The stem turns a butterfly valve's disc with up to 40 Nm and holds it against 16 bar, 3.9 kN at each bush beside the disc. Along it from the pipe axis: a blind bore's floor at -65.5 mm; 15 mm long bushes of 12, 14 and 16 mm bore starting at -65.5, 50.5 and 124; a hub of 14 mm bore to ±37.5 with a 5 mm cross pin at 25; rubber sleeves of 13.2 mm out to ±46.5; a 20 mm bore from 139.5 to 148 for a 15.5 × 2.5 mm O-ring; a washer with an 18.2 mm hole at 149.5, able to lift 0.5 mm, which must stop the stem if the pin breaks; and an operator's 14 mm square socket, diagonal to the disc, from the body's top flange at 158 to the stem's end at 172. It enters from the top, its end must show the disc's position, and condensation is usual; 10,000 a year.

Bending decides the material. From the hub's end to mid-bush is 20.5 mm, so 3.9 kN gives 80 Nm and about 300 MPa in 14 mm; the pin hole weakens it further. Stainless 420 bar, sold tempered with a yield near 700 MPa, needs no heat treatment after turning.

The journals are ground 0.03 mm under 12, 14 and 16 mm. They grow upwards so that the stem drops in from the top, and 20° lead-ins spare rubber and bushes. The 14 mm part runs down to -46.5 mm, so both sleeves grip it.

A 19.8 mm collar carries the O-ring in a 16 mm groove, 3.3 mm wide, with 20% squeeze. The collar ends 0.5 mm under the washer and is 0.8 mm a side larger than its hole, so the stem is caught after 1 mm with the O-ring still in its bore.

The 18 mm head passes the washer and is milled to a 13.95 mm square. A 2 mm slot in its end lies along the disc.

CAD program (FreeCAD, mm):

```python
"""Stem."""

import math
import FreeCAD as App
import Part
from FreeCAD import Vector

LEAD_IN = 0.5
TOP = 158
POCKET_Z = 149.5
BUSH_L, BUSH_Z, TOP_BUSH_Z = 15, 50.5, 124
SEAL_Z = TOP_BUSH_Z + BUSH_L + LEAD_IN
BORE_END = -BUSH_Z - BUSH_L
SLEEVE_END = 46.5
PIN_L = 28
PIN_Z = 25
PIN_HOLE_D = 4.98  # P7, reamed through hub and stem together: the m6 pin is tight in both and seals its hole
TIP_D, STEM_D, JOURNAL_D, STEM_PLAY = 12, 14, 16, 0.03  # within f7 for the bushes
STEM_LEAD, STEM_LEAD_ANGLE, END_PLAY = 1.5, 20, 0.5  # the tip keeps its centre hole
STEM_END, STEP_Z, JOURNAL_Z = BORE_END + END_PLAY, -SLEEVE_END, TOP_BUSH_Z + END_PLAY
STEM_COLLAR_D = 19.8  # carries the O-ring, between the floor of its bore and the washer
STEM_COLLAR_Z, STEM_COLLAR_TOP = SEAL_Z + END_PLAY, POCKET_Z - END_PLAY
GLAND_D = 16
GLAND_W = 3.3
GLAND_Z = 144.5
GLAND_R = 0.2
HEAD_D, SQUARE, SQUARE_H, STEM_TOP, STEM_CHAMFER = 18, 14, 16, TOP + 14, 2.2  # ISO 5211 diagonal square 14
SQUARE_PLAY = 0.05
SLOT_W, SLOT_H = 2, 1  # shows which way the disc stands


def tan(degrees):
    return math.tan(math.radians(degrees))


def pin_hole():
    return Part.makeCylinder(PIN_HOLE_D / 2, PIN_L, Vector(0, -PIN_L / 2, PIN_Z), Vector(0, 1, 0))


tip, shank, journal, head = ((d - STEM_PLAY) / 2 for d in (TIP_D, STEM_D, JOURNAL_D, HEAD_D))
collar, slope = STEM_COLLAR_D / 2, tan(STEM_LEAD_ANGLE)
section = [(0, STEM_END), (tip - STEM_LEAD * slope, STEM_END), (tip, STEM_END + STEM_LEAD),
           (tip, STEP_Z - (shank - tip) / slope), (shank, STEP_Z),
           (shank, JOURNAL_Z - (journal - shank) / slope), (journal, JOURNAL_Z),
           (journal, STEM_COLLAR_Z), (collar, STEM_COLLAR_Z),
           (collar, GLAND_Z - GLAND_W / 2), (GLAND_D / 2, GLAND_Z - GLAND_W / 2),
           (GLAND_D / 2, GLAND_Z + GLAND_W / 2), (collar, GLAND_Z + GLAND_W / 2),
           (collar, STEM_COLLAR_TOP), (head, STEM_COLLAR_TOP),
           (head, STEM_TOP - STEM_CHAMFER), (head - STEM_CHAMFER, STEM_TOP), (0, STEM_TOP)]
profile = Part.Face(Part.makePolygon([Vector(x, 0, z) for x, z in section + section[:1]]))
stem = profile.revolve(Vector(0, 0, 0), Vector(0, 0, 1), 360)
stem = stem.makeFillet(GLAND_R, [e for e in stem.Edges
                                 if isinstance(e.Curve, Part.Circle) and SEAL_Z < e.CenterOfMass.z < POCKET_Z])

side = SQUARE - SQUARE_PLAY
square = Part.makeBox(side, side, SQUARE_H, Vector(-side / 2, -side / 2, STEM_TOP - SQUARE_H))
square = square.rotated(Vector(0, 0, 0), Vector(0, 0, 1), 45)
stem = stem.cut(Part.makeCylinder(JOURNAL_D, SQUARE_H, Vector(0, 0, STEM_TOP - SQUARE_H)).cut(square))
stem = stem.cut(Part.makeBox(2 * JOURNAL_D, SLOT_W, SLOT_H, Vector(-JOURNAL_D, -SLOT_W / 2, STEM_TOP - SLOT_H)))
stem = stem.cut(pin_hole())

result = stem.removeSplitter()
Part.show(result)
```
